- The lower end of a robot's upper arm: it joins a shoulder joint's port to the arm's tube.
- Datum: the port's face, z = 0, with +z along the arm.
- Port: bore 132; the housing behind it is 145.6 across. At z = -6 it has twelve radial M4 screws (every 30° from 15°) and six 6 mm pins (every 60° from 30°), which must sit without play.
- Tube: 6061, 110 outside, 4 mm wall, starting at z = 80, welded on.
- Load: 433 N m bending at the port. Every gram is carried by the shoulder.
- The tube's axis must lie true to the port.
- Visible, wiped wet. 40 a year.

It takes a round port to a smaller round tube, so a turned cone does it. 6061 welds to the tube.

The port's spigot is 131.88 across and 12 long. Its wall is 9 mm, for the M4 threads and the pins: the worst pin takes 2 x 433 / (6 x 0.066) = 2.2 kN. Pin holes are reamed to 5.98 for a press fit, with the spigot screwed into its housing, as six holes made apart would not line up; the two are then marked and stay a pair. The threads run through into the hollow link, so spigot and screws go in with sealant to keep the wiping water out.

From the shoulder, as wide as the housing at 145.6, the cone falls to 110 at the tube. It is bored out to save weight, and its thinnest wall is 6 mm, 43 mm up. The weakest section is the weld, where the tube's 4 mm wall alone carries the load, 110 outside and 102 inside: 433 N m on 34 cm³ is only 12.7 MPa, so stiffness and welding decide the wall, not strength.

A second spigot, 101.8 across and 10 long, centres the tube and backs the weld.

Welding pulls the link out of line. The port's spigot and shoulder therefore keep stock until then, and are finished and drilled afterwards.

CAD program (CadQuery, mm):

```python
"""Upper root. A spigot for a port at z = 0, a cone, and a spigot on which the link's tube is welded.

The port's spigot and shoulder keep their stock until the link is welded; then both ends are finished and drilled in one fixture, so that the axes lie true."""

import cadquery as cq

UPPER_TUBE_R = 55
LINK_WALL = 4
LINK_SPIGOT = 10
ROOT_L = 80
PORT_STEP = 1.2
SPIGOT_RIM = 9
PORT_FIT = 0.06
PIN_GRIP = 0.02

RADIUS = 74
BAND = 12  # width of the band over the port's screws
PORT_R = 66
PORT_SCREW, PORT_SCREWS = 4, 12  # thread, count
PORT_PIN = 6  # diameter of the shear pins, one between every second pair of screws

length = ROOT_L
tube_r = UPPER_TUBE_R
spigot, inside, bore, rim = PORT_R - PORT_FIT, tube_r - LINK_WALL - 0.1, tube_r - 2 * LINK_WALL, PORT_R - SPIGOT_RIM
outer = RADIUS - PORT_STEP
cone_z = length * (outer - LINK_WALL - rim) / (outer - LINK_WALL - bore)
top = length + LINK_SPIGOT

# Half the section, from (radius, z) corners
section = [
    (rim, 0.5 - BAND), (rim + 0.5, -BAND),
    (spigot - 0.8, -BAND), (spigot, 0.8 - BAND),
    (spigot, 0), (outer, 0),
    (tube_r, length), (inside, length),
    (inside, top - 1), (inside - 1, top),
    (bore + 0.5, top), (bore, top - 0.5),
    (bore, length), (rim, cone_z),
]
end = cq.Workplane("XZ").polyline(section).close().revolve(360, (0, 0, 0), (0, 1, 0))


def spigot_bores(d, start, count):
    """Holes round the spigot, from outside it through its wall."""
    drill = cq.Solid.makeCylinder(d / 2, SPIGOT_RIM + 1, cq.Vector(0.5, 0, 0), cq.Vector(-1, 0, 0))
    return (
        cq.Workplane("XY", origin=(0, 0, -BAND / 2))
        .polarArray(PORT_R, start, 360, count)
        .eachpoint(lambda loc: drill.moved(loc), True)
    )


pitch = 360 / PORT_SCREWS
end = end.cut(spigot_bores(PORT_SCREW, pitch / 2, PORT_SCREWS))
end = end.cut(spigot_bores(PORT_PIN - PIN_GRIP, pitch, PORT_SCREWS // 2))

result = end
```
